A coil spring presses each drive wheel of our robot to the floor. Its upper end needs a seat that keeps it in place under the chassis.

Take the chassis plate's underside, on the spring's axis, as datum. The plate is 5 mm thick and has an 8.5 mm hole there. The spring is 22 mm outside and 16 mm inside, 46.5 mm long when free, with a rate of 24 N/mm. Its lower seat is 39.5 mm below the datum at rest and moves about 4 mm up and down. At rest the spring must press with about 250 N.

A hinge bracket stands 14 mm ahead of the axis. The place is open to floor dirt and splashes. Assembly is from below, with the spring and its seat already standing on the arm. Yearly need: 400.

The spring force sets the one critical thickness. For 250 N the spring must be 10.5 mm shorter than free, so 36 mm long. The gap is 39.5 mm, which leaves 3.5 mm for the flange.

At the lowest wheel position the spring is still compressed by 6.4 mm and pushes with about 150 N. The cap is therefore always held against the plate and needs no screw. An 8 mm stub drops into the plate's hole to stop it sliding. It is 4 mm long, so it stays below the plate's top face.

Downward, a 15 mm spigot, 8 mm long, enters the 16 mm coil. The flange is 26 mm across. That covers the whole spring and clears the hinge bracket by 1 mm.

Even the greatest load, about 350 N, only squeezes the flange between spring and plate, so 6061-T6 is ample. All surfaces are round: it is turned from bar, with chamfers on both tips to find their holes, and anodised against splashes.

The part in CadQuery (millimetres):

```python
"""Spring cap, the way up it is fitted. z = 0 is the flange's lower face, on which the spring bears; the chassis plate's underside lies at z = 3.5."""

import cadquery as cq

CAP_FLANGE, CAP_SPIGOT, CAP_STUB = (26, 3.5), (15, 8), (8, 4)


def turned(corners):
    """A half section (radius, z) revolved about z."""
    return cq.Workplane("XZ").polyline(corners).close().revolve(360, (0, 0), (0, 1))


def spring_cap_outline():
    r, flange, stub, top = CAP_SPIGOT[0] / 2, CAP_FLANGE[0] / 2, CAP_STUB[0] / 2, CAP_FLANGE[1] + CAP_STUB[1]
    return [(r - 1, -CAP_SPIGOT[1]), (r, 1 - CAP_SPIGOT[1]), (r, 0), (flange, 0), (flange, CAP_FLANGE[1]), (stub, CAP_FLANGE[1]), (stub, top - 1), (stub - 1, top)]


shape = spring_cap_outline()
result = turned([(0, shape[0][1]), *shape, (0, shape[-1][1])])
```
